- Keeps the copper coils off the iron in one slot of a nine-slot motor stator.
- The slot, measured from the motor's axis: straight flanks, 6.7 mm apart at 16.5 mm and 12.0 mm apart at the floor, 23.8 mm out. Floor corners have 0.8 mm radius. The iron is 41 mm long.
- A 1.5 mm plastic insulator with the same slot opening lies on each end of the iron.
- Coils of 1 mm enamelled wire lie along both flanks from 16.5 mm outward. With nothing between wire and iron they leave a lane 2.6 mm wide; the winding needle needs 2.0 mm.
- Up to 50 V; wire wound under tension; class F insulation.
- 72,000 a year.

The lane decides the thickness. The flanks lean 20 degrees from the slot's centreline, so a liner of thickness t on both sides takes 2 × t × cos 20°. At 0.25 mm that is 0.47 mm and leaves 2.1 mm for the needle; at 0.35 mm the lane would fall below 2.0 mm.

At 50 V, toughness against the wire matters more than dielectric strength. I use a class F polyester laminate, cut on a steel-rule die and folded hot over a form. It is one U-shaped piece over both flanks and the floor, open toward the bore so that the needle can enter. Its outside corners follow the slot's 0.8 mm radius.

The flanks end at 16.5 mm, where the wire begins. The length is 43 mm: 1 mm past the iron at each end covers the sharp slot edge, and still ends 0.5 mm inside the plastic insulator.

The part in CadQuery (millimetres):

```python
"""Slot liner."""

import math
import cadquery as cq

STATOR_AT, REAR_SHIELD_AT = 19, 60
STACK_L = REAR_SHIELD_AT - STATOR_AT
SLOTS = 9
TOOTH_W = 5
SLOT_FLOOR = 23.8
SLOT_R = 0.8
LINER_T, LINER_OUT, LINER_FROM = 0.25, 1, 16.5


def turned(point, degrees):
    """A point turned about the origin."""
    c, s = math.cos(math.radians(degrees)), math.sin(math.radians(degrees))
    return (point[0] * c - point[1] * s, point[0] * s + point[1] * c)


def across_x(points):
    """An outline's upper half, completed by its mirror image below."""
    return [*points, *((x, -y) for x, y in reversed(points))]


def rise(height, degrees):
    return height * math.tan(math.radians(degrees))


def slot_side(x, inset=0):
    """Half the width of a stator slot at x from the axis: the teeth have parallel flanks."""
    return rise(x, 180 / SLOTS) - (TOOTH_W / 2 + inset) / math.cos(math.pi / SLOTS)


LINER_L = STACK_L + 2 * LINER_OUT

# Cut and folded from class F polyester laminate (fleece, film, fleece: DMD-F)
floor = SLOT_FLOOR - LINER_T
tip = (LINER_FROM, slot_side(LINER_FROM))
step = turned((0, -LINER_T), 180 / SLOTS)
outside = [tip, (SLOT_FLOOR, slot_side(SLOT_FLOOR))]
inside = [(tip[0] + step[0], tip[1] + step[1]), (floor, slot_side(floor, LINER_T))]
liner = (
    cq.Workplane("XY")
    .polyline(across_x(outside) + across_x(inside)[::-1])
    .close()
    .extrude(LINER_L)
    .edges("|Z")
    .edges(">>X[-2]")
    .fillet(SLOT_R - LINER_T)
    .edges("|Z")
    .edges(">X")
    .fillet(SLOT_R)
)

result = liner
```
